An inductive switch on a gripper's housing has to see when one jaw moves, and this finger is its target, 500 a year. It is fixed to the jaw's edge, which is 7.5 mm thick and has an M3 thread on its midline, with a 3 mm dowel 4.1 mm above the thread standing 3 mm out. The switch looks at a point about 25 mm above the thread, close to the plane of the jaw's inner face; the housing is only 0.2 mm beyond that plane, so the finger may not cross it. Handling can knock the tip toward the housing with 200 N, 25.6 mm above the thread.

An inductive switch sees steel from farther off than aluminium, and the finger has to survive a knock, so it is milled from 42CrMo4, tumbled and nickel plated.

It is a bar 30 mm long and 6.5 mm thick. The inner side is straight and flush with the jaw's inner face. The bar is 7.5 mm wide over its first 11 mm, which hold the fixings, and 11 mm wide from there to 17 mm, where it carries a lip. Then it tapers to 2 mm at the tip, where the bending moment runs out.

A 200 N knock acts 21.5 mm above the dowel. Without the lip, the section there would carry 4,300 N mm at about 73 MPa, and the taper stays below that. The dowel would take 200 × 25.6/4.1 = 1,250 N, or 177 MPa in shear, which a hardened pin stands. Its hole is 3.03 mm, so the finger slips on by hand. One countersunk M3 screw holds it, with the head sunk a little below the face. It does not clamp hard enough for a knock: without the lip it would have to hold 1,250 − 200 = 1,050 N, and an M3 screw of class 10.9, tightened to about 3,000 N, gives some 450 N at a friction of 0.15. The finger would then turn about the dowel, and the 0.2 mm of play round the screw would let the struck point move 0.2 × 21.5/4.1 = 1.0 mm, though the housing is only 0.2 mm away.

So a lip 3 mm thick reaches 1.5 mm over the jaw's outer face, from 12 to 17 mm above the wide end. It reaches no farther because a jaw screw's counterbore begins 2 mm from the edge. The jaw's edge reaches 18 mm above the wide end, so the lip bears on it about 9 mm above the dowel and takes 200 × 21.5/9 = 480 N without help from the screw, which leaves 480 − 200 = 280 N for the dowel. If only the lip's uppermost millimetre bears, 0.8 mm out, it bends at 480 × 0.8/(1 × 3²/6) = 256 MPa, which the steel stands.

The lip has 0.03 mm of play, and 0.05 mm at most. The dowel's hole and the lip are therefore finished in one clamping, with 3.78 ± 0.01 mm from the hole's axis to the lip, and the jaw's designer is asked for 3.75 ± 0.01 mm from the dowel's axis to the outer face, both over the nickel. The dowel has 0.015 mm to either side in its hole, so the struck point moves at most 0.05 + (0.05 + 0.015) × 12.5/9 = 0.14 mm on the jaw, short of the housing. The finger's hold in a knock still has to be tested with the lip, on a mounted jaw, whose own play comes on top.

CAD program (FreeCAD, mm):

```python
"""Finger left. x points outward, y away from the jaw's edge, z up from the wide end, 3.4 mm below the jaw's thread.

FINGER_Z, FINGER_SCREW_Z and PEG_Z are heights of the wide end, the screw and the dowel above the jaw's tip.
"""

import math
import FreeCAD as App
import Part
from FreeCAD import Vector

CLEARANCE = {2: 2.4, 3: 3.4, 4: 4.5}
EDGE = 0.3  # radius of the outline's outer corners
MOUTH = 0.2  # chamfer on the edges of both flat faces and of the lip's end, and on the dowel's hole
DOWEL_D = 3  # DIN 6325 m6, hardened
FREE_D = DOWEL_D + 0.03
DOWEL_ROOM = 0.3  # under a dowel's free end
REAM_STOCK, REAM_RUNOUT = 0.2, 0.6  # a reamed hole's pilot is so much narrower and deeper
JAW_T = 7.5
FINGER_Z, FINGER_L, FINGER_T = 10, 30, 6.5
FINGER_STEP, FINGER_KNEE, FINGER_TIP = 11, 17, 2
FINGER_W, STEP_R = 11, 2  # the bar's width between step and knee, where it carries the lip, and the radius in the step
LIP_T, LIP_REACH, LIP_Z, LIP_L = 3, 1.5, 12, 5
LIP_PLAY = 0.03  # to the jaw's outer face, 0.05 at most
FINGER_THREAD = 3
FINGER_SCREW_Z = 13.4
FINGER_SINK_D = 7.3  # sinks the head a little, and runs out at the finger's edges
PEG_Z = 17.5
PEG_DEPTH = 3


def reamer_pilot(d):
    """The drill that goes before a reamer."""
    return round(d - REAM_STOCK, 1)


def hole(*steps, mouth=0):
    """Cutter for a hole that runs down from z = 0: (diameter, depth) steps, a chamfered mouth and a drill's point."""
    outline, top = [(0, 0), (steps[0][0] / 2 + mouth, 0)], mouth
    for d, depth in steps:
        outline += [(d / 2, -top), (d / 2, -depth)]
        top = depth
    outline.append((0, -top - steps[-1][0] / 2 / math.tan(math.radians(70))))
    points = [Vector(x, 0, z) for x, z in dict.fromkeys(outline)]
    profile = Part.Face(Part.makePolygon(points + points[:1]))
    return profile.revolve(Vector(0, 0, 0), Vector(0, 0, 1), 360)


def reamed(d, depth):
    """Cutter for a blind dowel hole."""
    return hole((d, depth), (reamer_pilot(d), depth + REAM_RUNOUT), mouth=MOUTH)


def sink(piece, cutter, place, out):
    """Takes a cutter out of the piece at a place on a face that looks along out."""
    placement = App.Placement(place, App.Rotation(Vector(0, 0, 1), out))
    return piece.cut(cutter.transformed(placement.toMatrix()))


def end_edges(piece, y):
    """The outline of a piece's end face at y."""
    return [e for e in piece.Edges if all(abs(v.Y - y) < 1e-5 for v in e.Vertexes)]


def finger_bar():
    outline = [(0, 0), (JAW_T, 0), (JAW_T, FINGER_STEP), (FINGER_W, FINGER_STEP), (FINGER_W, FINGER_KNEE),
               (FINGER_TIP, FINGER_L), (0, FINGER_L)]
    points = [Vector(x, 0, z) for x, z in outline]
    bar = Part.Face(Part.makePolygon(points + points[:1])).extrude(Vector(0, FINGER_T, 0))
    step = Vector(JAW_T, FINGER_T / 2, FINGER_STEP)
    corners = [e for e in bar.Edges if abs(e.CenterOfMass.y - FINGER_T / 2) < 1e-5]
    bar = bar.makeFillet(EDGE, [e for e in corners if (e.CenterOfMass - step).Length > 0.01])
    return bar.makeFillet(STEP_R, [e for e in bar.Edges if (e.CenterOfMass - step).Length < 0.01])


finger = finger_bar()
finger = finger.makeChamfer(MOUTH, end_edges(finger, 0) + end_edges(finger, FINGER_T))

# Lip that stops the finger on the jaw's outer face in a knock
lip = Part.makeBox(LIP_T, LIP_REACH, LIP_L, Vector(JAW_T + LIP_PLAY, -LIP_REACH, LIP_Z))
lip = lip.makeChamfer(MOUTH, end_edges(lip, -LIP_REACH))
finger = finger.fuse(lip).removeSplitter()

shank = CLEARANCE[FINGER_THREAD]
finger = sink(finger, hole((shank, FINGER_T), mouth=(FINGER_SINK_D - shank) / 2),
              Vector(JAW_T / 2, FINGER_T, FINGER_SCREW_Z - FINGER_Z), Vector(0, 1, 0))
finger = sink(finger, reamed(FREE_D, PEG_DEPTH + DOWEL_ROOM),
              Vector(JAW_T / 2, 0, PEG_Z - FINGER_Z), Vector(0, -1, 0))

result = finger
Part.show(result)
```
